Two disc magnets, 15 mm across, 4 mm high and 5.3 g each, are bonded to a steel disc that spins at up to 2,500 rpm in a stirrer. Adhesive alone shouldn't hold them, and they have to be placed accurately by hand. Design what locates and restrains them.

Heights are from the disc's top face. The magnets' centres are 27 mm apart, either side of the axis. A hub, 9 mm across and 4 mm high, stands in the middle. Its set screw lies at 2 mm height, square to the line of the magnets, and a 0.9 mm hex key must still reach it afterwards. A fixed cover lies at 5 mm, and the free space is 48 mm across. The rotor should stay balanced. We need 10,000 a year.

Each magnet pulls outward with m r ω² = 0.0053 x 0.0135 x 262² = 4.9 N. That is little for plastic: at the weakest section, beside the hub, the notch for the key leaves two walls of 2 x 1.2 mm, which share it at 4.9 / 4.8 = 1 MPa. So the cage is moulded in PC-ABS, which is also non-magnetic and leaves the field alone.

Its outline follows the two magnets and the hub, with walls of about 1.3 to 2 mm and 1° of draft. The pockets are 15.2 mm and the hub's hole 9.2 mm, so each has 0.1 mm of play all round: the hub centres the cage, and the cage sets the magnets' spacing. At 3 mm it is 1 mm lower than the magnets, so it is never the nearest thing to the cover.

A notch 2.2 mm wide, cut down to 1.2 mm, lets the hex key in. It is cut on both sides, which keeps the piece symmetric and in balance.

The part in CadQuery (millimetres):

```python
"""Magnet cage."""

import math

import cadquery as cq

HUB_D = 9
HUB_H = 4
SET_SCREW_D = 2
MAGNET_D = 15
MAGNET_PITCH = 27
CAGE_H = 3
CAGE_T = 1.6
CAGE_PLAY = 0.1

# Spaces the magnets and takes their centrifugal pull; a notch lets the key reach the set screw
outline = (
    cq.Sketch()
    .rarray(MAGNET_PITCH, 1, 2, 1)
    .circle(MAGNET_D / 2 + CAGE_T)
    .reset()
    .circle(HUB_D / 2 + CAGE_T + 0.5)
    .clean()
    .vertices(">Y or <Y")
    .fillet(1)
    .reset()
)
pockets = (
    cq.Workplane("XY")
    .rarray(MAGNET_PITCH, 1, 2, 1)
    .circle(MAGNET_D / 2 + CAGE_PLAY)
    .extrude(CAGE_H, taper=-1)
)
bore = cq.Workplane("XY").circle(HUB_D / 2 + CAGE_PLAY).extrude(CAGE_H, taper=-1)

notch_z = HUB_H / 2 - 0.8
notch_top = (SET_SCREW_D + 0.2) / 2
notch_bottom = notch_top - (CAGE_H - notch_z) * math.tan(math.radians(1))
notch = (
    cq.Workplane("XZ")
    .polyline(
        [
            (-notch_bottom, notch_z),
            (notch_bottom, notch_z),
            (notch_top, CAGE_H),
            (-notch_top, CAGE_H),
        ]
    )
    .close()
    .extrude(HUB_D, both=True)
)

cage = (
    cq.Workplane("XY")
    .placeSketch(outline)
    .extrude(CAGE_H, taper=1)
    .cut(pockets)
    .cut(bore)
    .cut(notch)
)

result = cage
```
